A rover's arm moves in an open bay, and behind the bay's rear wall lie the electronics. At each upper corner of that wall a bend relief leaves a hole, which this part must shut against fine sand.
- Datum: the corner where the bay's roof and side meet, rounded inside to 2.28 mm.
- The hole reaches 4 mm across from the side and 9.12 mm down from the roof. Its other two edges are cut sheet, 3.04 mm thick.
- At the top the wall bends forward into a flange, with an outside radius of 6.1 mm.
- The part goes in from behind and ends flush with the wall's back. It may reach 15 mm forward from there.
- Folded sheet: the hole varies by some tenths.
- No load but its own grip; it must not shake out.
- Eight a year.

The hole varies and has to be sand-tight, so the part should be soft and a little too big. I cut it from 8 mm EPDM sheet with a laser, which needs no tool for eight pieces.

It is 4.5 x 9.62 mm for a hole of 4 x 9.12, so it is squeezed by 0.5 mm each way. One corner is rounded to 2.28 mm to lie in the fold between roof and side; a square corner would stand off there and leave a leak. The other three have 0.5 mm.

The thickness comes from the wall's bend. Over the first 6.1 mm from the back the flange's edge curves away from the roof. At 8 mm the plug reaches past the curve and meets the flat flange. Glue on the roof and side keeps it in place when the rover shakes.

The part in CadQuery (millimetres):

```python
"""Hood plug. The origin is the corner of the bay's roof and side: x runs across from the side, y down from the roof."""

import cadquery as cq

SKIN = 2.28
PLATE = 3.04
BAY_HALF = 88
BULKHEAD_HALF = 84
HOOD_PLUG = (8, 0.5)

width = BAY_HALF - BULKHEAD_HALF
height = 3 * PLATE
radius = SKIN
size = HOOD_PLUG

t, squeeze = size
result = (
    cq.Workplane("XY")
    .box(width + squeeze, height + squeeze, t, centered=False)
    .edges("|Z and (>X or >Y)")
    .fillet(0.5)
    .edges(cq.selectors.BoxSelector((-0.1, -0.1, -0.1), (0.1, 0.1, t + 0.1), boundingbox=True))
    .fillet(radius)
)
```
